- An arm that the customer pushes onto a micro servo's shaft to work one rod.
- Shaft: 20-tooth spline, 4.78 mm over the teeth and 4.4 at the roots, 3.0 mm long, its tip 3.2 mm above the servo's top face.
- Retaining screw: 2 x 5 mm, pan head 3.4 mm across, into a 1.6 mm hole 6.4 mm deep in the shaft.
- Rod: ends in 0.9 mm wire. The customer wants a choice of leverage, out to about 15 mm from the shaft's axis.
- Load: 0.4 kg on the outermost position; 177 N·mm when something jams.
- No free play on the shaft, but it must go on by hand.
- It travels loose in a bag, and is used in damp air.
- One per servo, 2,000,000 a year.

Nylon 6, moulded: it gives before it snaps when an arm is jammed or crushed in a bag.

The hub is 6.9 mm across and 4.0 high. Its socket copies the spline 0.03 mm tight, which takes out the play and still pushes on by hand. It is 2.2 mm deep, so the hub stops 1.0 mm above the servo. The screw head sits in a 0.9 mm recess on a 0.9 mm web, which leaves 5 - 0.9 = 4.1 mm of thread in the shaft.

The socket's 0.03 mm grip is for nylon that has taken up moisture from room air. From the mould to that state it grows by about 0.6%, or 4.75 × 0.006 = 0.03 mm across the socket, which is all of the grip. So the mould must make the socket 0.03 mm smaller, 4.72 mm over the teeth when dry. Air at 80% humidity then takes about another 0.02 mm, and leaves only 0.01 mm of grip.

The arm lies at the hub's far end, 3.5 mm above the servo, so the wire's bent end has room. Six 1.0 mm holes, 2 mm apart, run from 4.4 to 14.4 mm.

It is 1.5 mm thick and tapers from 5.4 to 3.8 mm. In a jam the outer hole carries 177 / 14.4 = 12.3 N. At the hub's edge that is 12.3 × 10.95 / (1.5 × 5.0² / 6) = 22 MPa.

The model, in build123d:

```python
"""Single horn. It lies on its arm with the socket upward, the other way up than on the servo: z = 0 is the face farthest from the servo."""

from math import cos, pi, radians, sin, tan
from build123d import *

UP = (Align.CENTER, Align.CENTER, Align.MIN)
DRAFT = 0.6
FIT_PLAY = 0.02
SPLINE_D = 4.8
SPLINE_ROOT_D = 4.4
SPLINE_TEETH = 20
SPLINE_CHAMFER = 0.3
HORN_HUB_D, HORN_H, ARM_T, SOCKET_DEPTH, SOCKET_GRIP = 6.9, 4.0, 1.5, 2.2, 0.03
HORN_HOLE_D, HORN_SEAT_D, HORN_SEAT_DEPTH, HUB_EDGE_R = 2.4, 4.7, 0.9, 0.3
LINK_HOLE_D, LINK_FIRST, LINK_PITCH, ARM_TIP_W = 1.0, 4.4, 2.0, 3.8
SINGLE_ARMS = [(0, 6, 5.4)]  # direction, holes, width at the hub


def level(z):
    return Plane.XY.offset(z)


def polar(r, angle):
    return r * cos(angle), r * sin(angle)


def spline_outline(play=0.0):
    """The 20-tooth serration of micro servo shafts and horns."""
    step = 2 * pi / SPLINE_TEETH
    tooth = [(SPLINE_ROOT_D, -0.42), (SPLINE_D - FIT_PLAY, -0.1), (SPLINE_D - FIT_PLAY, 0.1), (SPLINE_ROOT_D, 0.42)]
    with BuildSketch() as outline:
        Polygon(*(polar((d + play) / 2, (k + share) * step) for k in range(SPLINE_TEETH) for d, share in tooth), align=None)
    return outline.sketch


def arm_length(holes):
    return LINK_FIRST + (holes - 1) * LINK_PITCH + ARM_TIP_W / 2


arms = SINGLE_ARMS

with BuildPart() as part:
    with BuildSketch():
        for direction, holes, root_w in arms:
            last = arm_length(holes) - ARM_TIP_W / 2
            with BuildSketch(mode=Mode.PRIVATE) as arm:
                with BuildLine():
                    Polyline((last, ARM_TIP_W / 2), (0, root_w / 2), (0, -root_w / 2), (last, -ARM_TIP_W / 2))
                    ThreePointArc((last, -ARM_TIP_W / 2), (arm_length(holes), 0), (last, ARM_TIP_W / 2))
                make_face()
            add(arm.sketch, rotation=direction)
    extrude(amount=ARM_T)
    Cone(HORN_HUB_D / 2, HORN_HUB_D / 2 - HORN_H * tan(radians(DRAFT)), HORN_H, align=UP)
    fillet(part.edges().group_by(Axis.Z)[-1], HUB_EDGE_R)
    extrude(level(HORN_H) * spline_outline(-SOCKET_GRIP), -SOCKET_DEPTH, mode=Mode.SUBTRACT)
    with Locations((0, 0, HORN_H - SPLINE_CHAMFER)):
        Cone(SPLINE_ROOT_D / 2 - 0.05, SPLINE_D / 2 + 0.1, SPLINE_CHAMFER, align=UP, mode=Mode.SUBTRACT)
    Cylinder(HORN_SEAT_D / 2, HORN_SEAT_DEPTH, align=UP, mode=Mode.SUBTRACT)
    Cylinder(HORN_HOLE_D / 2, HORN_H, align=UP, mode=Mode.SUBTRACT)
    with Locations(*[polar(LINK_FIRST + k * LINK_PITCH, radians(direction)) for direction, holes, _ in arms for k in range(holes)]):
        Cylinder(LINK_HOLE_D / 2, ARM_T, align=UP, mode=Mode.SUBTRACT)

result = part.part
```
